A welding robot of about 200 kg stands on a steel stand. This plate joins the two and stays on the stand when the robot is lifted off. 400 are needed a year.

Datum: the robot's base axis on the plate's top face, x forward.

- Robot foot: 310 mm square, held from above by four M16 screws on a 260 mm square. They reach 27 mm below the foot.
- Two Ø10 dowels, 24 mm long, stand half in the plate at x 0, y ±143, and locate the foot.
- Stand: four M16 screws from below at x ±135, y ±85.
- Overturning moment 1,800 N m in any direction.
- Both sets of screws must be workable without nuts.
- Dusty shop floor; the plate is handled by hand, so no sharp edges.

The plate has to give full threads to screws from both sides, and that sets its thickness. At 30 mm, the robot's screws engage for 27 mm and stop 3 mm short of the stand. All eight M16 holes are tapped right through, so no nut is needed underneath.

Across the stand's shorter pitch, 1,800 / (2 × 0.17) gives 5.3 kN a screw, and tipping over a corner puts about 6.3 kN on one, which S235 threads carry easily. I flame cut the plate from stock and drill, tap and ream it in a jig.

It is 320 mm square, 5 mm beyond the foot on each side, and weighs about 24 kg. The dowel holes are reamed 13 mm deep, half the dowel and 1 mm to spare. The outline has a 1 mm chamfer on both faces. Two M8 holes at x ±110 hold the plate on the mill while that is done, and the foot later hides them.

CAD program (CadQuery, mm):

```python
"""Base plate. Its underside is z = 0 here, so the datum on its top face lies at z = 30."""

import math
import cadquery as cq


def corners(across, along):
    return [(u * across / 2, v * along / 2) for u, v in ((1, 1), (-1, 1), (-1, -1), (1, -1))]


PLATE_T = 30


def dowel_hole(dowel):
    """For half of a dowel's length; the dowel stands 1 off the floor."""
    r, depth = dowel[0] / 2, dowel[1] / 2 + 1
    point = r * math.tan(math.radians(20))
    return (
        cq.Workplane("XZ")
        .polyline([(0, 0), (r, 0), (r, -depth), (0, -depth - point)])
        .close()
        .revolve(360, (0, 0, 0), (0, 1, 0))
    )


PLATE_W, PLATE_EDGE = 320, 1
ANCHOR_PITCH = 260
FOOT_DOWEL, DOWELS = (10, 24), [(0, 143), (0, -143)]
PLATE_TAPS = corners(ANCHOR_PITCH, ANCHOR_PITCH)
STAND_TAPS = corners(270, 170)  # for screws from below, through the stand's top flange, where a spanner reaches them with the robot on
PLATE_HOLD_TAPS = [(110, 0), (-110, 0)]  # under the foot; they hold the plate on the mill

plate = (
    cq.Workplane("XY")
    .rect(PLATE_W, PLATE_W)
    .extrude(PLATE_T)
    .edges("|Z")
    .fillet(6)
    .faces("|Z")
    .edges()
    .chamfer(PLATE_EDGE)
    .faces(">Z")
    .workplane(origin=(0, 0, PLATE_T))
    .pushPoints(PLATE_TAPS + STAND_TAPS)
    .hole(16)
    .faces(">Z")
    .workplane(origin=(0, 0, PLATE_T))
    .pushPoints(PLATE_HOLD_TAPS)
    .hole(8)
)

for x, y in DOWELS:
    plate = plate.cut(dowel_hole(FOOT_DOWEL).translate((x, y, PLATE_T)))

result = plate
```
